A desktop laser marker has a flat base that houses mains parts, a power supply and a smoke blower. Design the wall round them.

- Datum: bench level under the middle of the base's front edge; y runs to the rear, z up.
- Floor: earthed 3 mm steel sheet, z 7 to 10, edges at x ±113, y 2 and 266. Eight lugs, each 20 mm long, reach 0.5 mm further to the wall for welding: two in front, two on each side and one at each rear bevel.
- Work plate: covers the wall's rim from z 52.5 up, is 229 mm wide, and stands on its own posts. Both rear corners are cut off, from y 217.5 to a 76 mm wide back.
- Right side: 20 mm round switch at y 39.5, z 25.5.
- Middle of the right rear bevel, z 29.5: C14 inlet, 27.5 × 32 mm, which snaps into a 1.5 mm panel.
- Back: 12.2 mm socket at x 10, z 21.
- Left side: blower outlet at y 161.5, z 23; the supply beside y 14 to 111 needs air.
- Air openings: 3 mm wide at most.
- The deburring tumbler takes 300 mm.
- 1,000 a year.

The wall surrounds mains parts and meets an earthed steel floor, so I make it of DC01 steel, which can be welded to that floor. One strip is laser-cut flat with all its openings, rolled round six corners and butt-welded at the back. No mould is needed.

The inlet's snaps set the thickness at 1.5 mm. The wall runs from z 5 to 52. It hides the floor's edge, and its rim stays 0.5 mm below the plate's overhang, so the posts alone carry the work.

Air passes through upright slots, 20 × 3 mm on a 5.5 mm pitch: five before the blower, twelve beside the supply and nine in the left rear bevel. The narrow slots also guard the blower's wheel.

The strip is about 0.9 m long, far over the tumbler's limit. Its outer edges are therefore brushed to a 0.2 mm break before powder coating.

The model, in CadQuery:

```python
"""Base shell. One strip, rolled at six corners and butt-welded at the back. The model's z starts at the wall's lower edge, 5 above the bench."""

import cadquery as cq

UP = (0, 0, 1)
REAR = (0, 1, 0)
LEFT = (-1, 0, 0)
RIGHT = (1, 0, 0)
SHEET_BREAK = 0.2  # the outer cut edges are brushed
BASE_W, BASE_D, BASE_SHOULDER = 230, 268, 217.5  # the sides run straight to the shoulder, then in to the back
BASE_R, BASE_REAR_R = 17, 15
SHELL_Z, SHELL_H, SHELL_T = 5, 47, 1.5
SWITCH_AT = (BASE_W / 2, 39.5, 25.5)
INLET_Z = 29.5  # in the middle of the right rear wall
INTERLOCK_AT = (10, BASE_D, 21)
INTERLOCK_HOLE = 12.2
EXHAUST_Y, EXHAUST_Z, WALL_SLOT, WALL_PITCH = 161.5, 23, (20, 3), 5.5
SUPPLY_VENT_N, WALL_VENT_N, EXHAUST_N = 12, 9, 5
PSU_AT = (-26.5, 62.5)
COL_W = 76  # width of the back
SWITCH_HOLE = 20  # hole in the panel
MAINS_CUT_W = 27.5  # cut-out width
MAINS_CUT_H = 32  # cut-out height
MAINS_CUT_R = 2  # largest corner radius of the cut-out
CUT_DEPTH = 2 * SHELL_T  # through the wall, into the cavity


def base_block(inset=0):
    half = [(BASE_W / 2, 0), (BASE_W / 2, BASE_SHOULDER), (COL_W / 2, BASE_D)]
    outline = cq.Workplane("XY").polyline(half + [(-x, y) for x, y in reversed(half)]).close()
    if inset:
        outline = outline.offset2D(-inset, "intersection")
    return (
        outline.extrude(SHELL_H)
        .edges("|Z and (not >Y)").fillet(BASE_R - inset)
        .edges("|Z and >Y").fillet(BASE_REAR_R - inset)
    )


def on_wall(x, y, z, out):
    """A workplane on a wall, seen from outside, with its y up. z is measured from the bench."""
    return cq.Workplane(cq.Plane((x, y, z - SHELL_Z), cq.Vector(*UP).cross(cq.Vector(*out)), out))


def rear_wall(side, z):
    """The middle of a slanted rear wall, seen from outside."""
    out = (side * (BASE_D - BASE_SHOULDER), (BASE_W - COL_W) / 2, 0)
    return on_wall(side * (BASE_W + COL_W) / 4, (BASE_D + BASE_SHOULDER) / 2, z, out)


def vents(wall, count):
    return wall.rarray(WALL_PITCH, 1, count, 1).slot2D(*WALL_SLOT, 90).extrude(-CUT_DEPTH)


shell = base_block().faces("|Z").edges().chamfer(SHEET_BREAK)

shell = shell.cut(on_wall(*SWITCH_AT, RIGHT).circle(SWITCH_HOLE / 2).extrude(-CUT_DEPTH))
shell = shell.cut(on_wall(*INTERLOCK_AT, REAR).circle(INTERLOCK_HOLE / 2).extrude(-CUT_DEPTH))  # GX12 socket
shell = shell.cut(  # IEC 60320 C14 inlet
    rear_wall(1, INLET_Z)
    .sketch().rect(MAINS_CUT_W, MAINS_CUT_H).vertices().fillet(MAINS_CUT_R).finalize()
    .extrude(-CUT_DEPTH)
)
shell = shell.cut(vents(rear_wall(-1, INLET_Z), WALL_VENT_N))  # air for the supply
for y, count in ((EXHAUST_Y, EXHAUST_N), (PSU_AT[1], SUPPLY_VENT_N)):  # the blower's guard, and air for the supply
    shell = shell.cut(vents(on_wall(-BASE_W / 2, y, EXHAUST_Z, LEFT), count))

# the block is still solid, so only its outer walls have inner wires
rims = [edge for face in shell.faces().vals() for wire in face.innerWires() for edge in wire.Edges()]
shell = shell.newObject(rims).chamfer(SHEET_BREAK)

result = shell.cut(base_block(SHELL_T))
```
